- Carries the upper roll of a tow crimper head, with its scraper blade and outlet-flap cylinder, and presses the roll down.
- Datum: roll axis, y = z = 0; x = 0 at mid-roll; outlet toward -y.
- Roll 120 x 20 mm. Bearing housings 90 mm in diameter, 38 to 102.5 mm from the middle, held by caps from below.
- Pivot: y 133, z 21, with 20 mm bushes between stands whose inner faces are at x = ±72.5.
- Load: 5.5 kN down at y = -67 through an M12 eye bolt.
- Gap stops: x ±80.5, y -116, from below.
- Blade guides: flat face at z = 0, y -140 to -66.
- Flap cylinder: 58 mm wide, 56 deep over its ports, on a face at z 17.5, y -108.
- Blade's adjusting bracket: on the front face, two M6 at x ±13, z 10.
- Lap switch's flag: on the left arm's inner face, x = -40, two M5 at y 101 and 115, z 21.
- It swings up 3.9 degrees; frame rails lie at z = 86.
- Laps of tow must be cleared from behind.
- Wet; 40 a year.

Stiffness between bearings, pivot and stops matters most, so this is one block of C45, flame cut, relieved, milled and bored, then nickel plated. It is split on the roll axis: housings enter from below, and their seats are ground in line with the caps on.

The block is 205 mm wide and 71 mm high. Its front slopes down to the 17.5 mm shelf. A square front corner would rise to about z = 89 and strike the rails; the sloped one stays just under them.

A 28 mm channel clears the roll and opens at the back for laps. Its front end is stepped, which leaves metal under the eye bolt's thread. Across the channel the load bends a wall at least 11 mm thick: with no tow in the nip each stop takes 2.2 kN, 80.5 mm out, and each pivot bush 0.54 kN, 60.5 mm out; together 210 N m on 9240 mm³ is 23 N/mm².

Two arms, 30.5 mm thick, reach back to the pivot, with 11 mm radii at their roots.

The model, in CadQuery:

```python
"""Upper carrier. Built about the upper roll's axis."""

import cadquery as cq
from math import cos, radians, sin

PITCH = {3: 0.5, 4: 0.7, 5: 0.8, 6: 1, 8: 1.25, 10: 1.5, 12: 1.75}  # ISO 261 coarse
CORE = {3: 2.5, 4: 3.3, 5: 4.2, 6: 5, 8: 6.8, 10: 8.5, 12: 10.2}
CLEAR = {4: 4.5, 5: 5.5, 6: 6.6, 8: 9, 10: 11}  # ISO 273 medium
POINT = 0.3  # a drill's point, in diameters
DOWEL_D = 5
PIN_GRIP = 0.02
DOWEL_DEPTH = 7  # for one half of a 5 x 12 dowel
HALF_W = 102.5
FRONT = -140
ROLL_D = 120
LOWER_Z = 85
UPPER_Z = LOWER_Z + ROLL_D
PIVOT_Y = 133
PIVOT_Z = 226
WELL_X = 57.5
CARRIER_H, SHELF_T, CARRIER_BACK, SLOPE_Y = 71, 17.5, 80, -79
BAY_X, BAY_Y, BAY_R = 57.5, -77, 12
ROOM_X, ROOM_R, ROOM_STEPS = 14, 11, ((-66, 36), (-54, 63))  # stepped channel over the upper roll, open at the back to clear laps
HOIST_X, HOIST_Y = 22, -13  # M8 for two ISO 3266 lifting eyes, over the carrier's centre of mass
ARM_X, ARM_R, ARM_ROOT_R = (40, 70.5), 16, 11
PIVOT_BUSH = (20, 20, 26, 1.49)  # outside, length, flange, flange thickness
PIVOT_NIPPLE_X = ARM_X[1] - PIVOT_BUSH[1] / 2
STOP_X, STOP_Y = 80.5, -116  # a stop on each side keeps the loaded carrier from twisting
STOP_SINK_D = 20
STOP_FLOOR = 13
CAP_W = HALF_W - WELL_X
CAP_X = HALF_W - CAP_W / 2
CAP_SCREW_X = 12
CAP_SCREW_Y = 50
CAP_DOWEL_DEPTH = 11  # reamed through the cap once it is screwed on
SEAT_D = 90  # ISO 286 H6, ground in line with the caps on, which then belong to their seats
COVER_PCD = 110
FLANGE_ANGLES = (120, 240)  # screws of the bearing housings' flanges
LOAD_Y = -67
EYE_THREAD = 12
EYE_TAPPED = 22
GUIDE_L = 74
GUIDE_Y = FRONT + GUIDE_L / 2  # the middle of the blade guides
GUIDE_SCREW_X, GUIDE_SCREW_Y = 45, [GUIDE_Y + n * 26 for n in (-1, 0, 1)]
GUIDE_DOWEL_X = 51
GUIDE_DOWEL_Y = [GUIDE_Y + n * 20 for n in (-1, 1)]
BRACKET_SCREW_X, BRACKET_SCREW_Z = 13, -10
FLAP_Y = -108
FLAP_BOLTS = 34
FLAP_ROD_D = 16
ROD_HOLE_D = FLAP_ROD_D + 2
FLAG_SCREW_Y = (101, 115)
FLAG_RELIEF = 18
UP, DOWN = (0, 0, 1), (0, 0, -1)
RIGHT = (1, 0, 0)
AFT = (0, 1, 0)
SIDES = (-1, 1)


def pocket(half_x, y0, y1, radius, z0, z1):
    """A block with rounded upright edges, to be cut away."""
    return (
        cq.Workplane("XY", origin=(0, (y0 + y1) / 2, z0))
        .rect(2 * half_x, y1 - y0)
        .extrude(z1 - z0)
        .edges("|Z")
        .fillet(radius)
    )


def drill(body, places, way, d, depth, point=False):
    tip = depth + (POINT * d if point else 0)
    bit = (
        cq.Workplane("XZ")
        .polyline([(0, 0), (d / 2, 0), (d / 2, depth), (0, tip)])
        .close()
        .revolve(360, (0, 0, 0), (0, 1, 0))
        .val()
    )
    bits = [bit.moved(cq.Location(cq.Plane(p, normal=way))) for p in places]
    return body.cut(cq.Workplane("XY").newObject(bits))


def tap(body, places, way, d, depth):
    """Blind threads, drilled three pitches deeper."""
    body = drill(body, places, way, CORE[d], depth + 3 * PITCH[d], point=True)
    return drill(body, places, way, d, depth)


def dowel_holes(body, places, way, grip=0):
    """For one half of a 5 x 12 dowel."""
    return drill(body, places, way, DOWEL_D - grip, DOWEL_DEPTH, point=True)


def circle_of(pcd, angles, z):
    return [(pcd / 2 * cos(radians(a)), pcd / 2 * sin(radians(a)), z) for a in angles]


def square_of(side, z):
    return [(i * side / 2, j * side / 2, z) for i in SIDES for j in SIDES]


def split_face(body, z, nip):
    """Bearing seats, threads and dowel holes about the roll's axis at height z; nip is 1 if the nip lies above it, else -1, as here."""
    inward = (0, 0, -nip)
    body = drill(body, [(-HALF_W, 0, z)], RIGHT, SEAT_D, 2 * HALF_W)
    ends = [(i * CAP_X, j * CAP_SCREW_Y) for i in SIDES for j in SIDES]
    body = tap(body, [(x + k * CAP_SCREW_X, y, z) for x, y in ends for k in SIDES], inward, 6, 14)
    body = drill(body, [(x, y, z) for x, y in ends], inward, DOWEL_D - PIN_GRIP, CAP_DOWEL_DEPTH, point=True)
    for side in SIDES:
        flange_holes = [(side * HALF_W, v, z + nip * u) for u, v, _ in circle_of(COVER_PCD, FLANGE_ANGLES, 0)]
        body = tap(body, flange_holes, (-side, 0, 0), 6, 11)
    guide_holes = [(side * GUIDE_SCREW_X, y, z) for y in GUIDE_SCREW_Y for side in SIDES]
    if nip < 0:
        body = drill(body, guide_holes[:4], inward, 6, SHELF_T)
    body = tap(body, guide_holes[4:] if nip < 0 else guide_holes, inward, 6, 12)
    guide_dowels = [(side * GUIDE_DOWEL_X, y, z) for y in GUIDE_DOWEL_Y for side in SIDES]
    body = dowel_holes(body, guide_dowels, inward, PIN_GRIP)
    bracket_holes = [(side * BRACKET_SCREW_X, FRONT, z + nip * BRACKET_SCREW_Z) for side in SIDES]
    return tap(body, bracket_holes, AFT, 6, 9)


pivot = PIVOT_Z - UPPER_Z
carrier = (
    cq.Workplane("YZ")
    .polyline([(FRONT, 0), (CARRIER_BACK, 0), (CARRIER_BACK, CARRIER_H), (SLOPE_Y, CARRIER_H), (FRONT, SHELF_T)])
    .close()
    .extrude(HALF_W, both=True)
)
arm = (
    cq.Workplane("YZ", origin=(ARM_X[0], 0, 0))
    .moveTo(CARRIER_BACK, pivot - ARM_R)
    .lineTo(PIVOT_Y, pivot - ARM_R)
    .threePointArc((PIVOT_Y + ARM_R, pivot), (PIVOT_Y, pivot + ARM_R))
    .lineTo(CARRIER_BACK, pivot + ARM_R)
    .close()
    .extrude(ARM_X[1] - ARM_X[0])
)
carrier = carrier.union(arm).union(arm.mirror("YZ"))
arm_roots = cq.selectors.BoxSelector(
    (-HALF_W + 1, CARRIER_BACK - 1, 0), (HALF_W - 1, CARRIER_BACK + 1, CARRIER_H)
)
carrier = carrier.edges("|Z").edges(arm_roots).fillet(ARM_ROOT_R)
carrier = drill(carrier, [(-HALF_W, PIVOT_Y, pivot)], RIGHT, PIVOT_BUSH[0], 2 * HALF_W)
carrier = drill(carrier, [(side * PIVOT_NIPPLE_X, PIVOT_Y, pivot) for side in SIDES], UP, 6, ARM_R + 1)
carrier = carrier.cut(pocket(BAY_X, FRONT - 2 * BAY_R, BAY_Y, BAY_R, SHELF_T, CARRIER_H))
for start, height in ROOM_STEPS:
    carrier = carrier.cut(pocket(ROOM_X, start, CARRIER_BACK + 2 * ROOM_R, ROOM_R, 0, height))
carrier = split_face(carrier, 0, -1)
carrier = drill(carrier, [(0, FLAP_Y, 0)], UP, ROD_HOLE_D, SHELF_T)
carrier = drill(carrier, [(x, FLAP_Y + y, z) for x, y, z in square_of(FLAP_BOLTS, 0)], UP, 5, SHELF_T)
carrier = tap(carrier, [(0, LOAD_Y, CARRIER_H)], DOWN, EYE_THREAD, EYE_TAPPED)
carrier = tap(carrier, [(side * HOIST_X, HOIST_Y, CARRIER_H) for side in SIDES], DOWN, 8, 15)
carrier = drill(carrier, [(side * STOP_X, STOP_Y, 0) for side in SIDES], UP, CLEAR[8], STOP_FLOOR)
carrier = drill(carrier, [(side * STOP_X, STOP_Y, STOP_FLOOR) for side in SIDES], UP, STOP_SINK_D, CARRIER_H)
flag_holes = [(-ARM_X[1], y, pivot) for y in FLAG_SCREW_Y]
carrier = drill(carrier, flag_holes, RIGHT, 5, ARM_X[1] - ARM_X[0])
carrier = drill(carrier, flag_holes, RIGHT, CLEAR[5], FLAG_RELIEF, point=True)

result = carrier
```
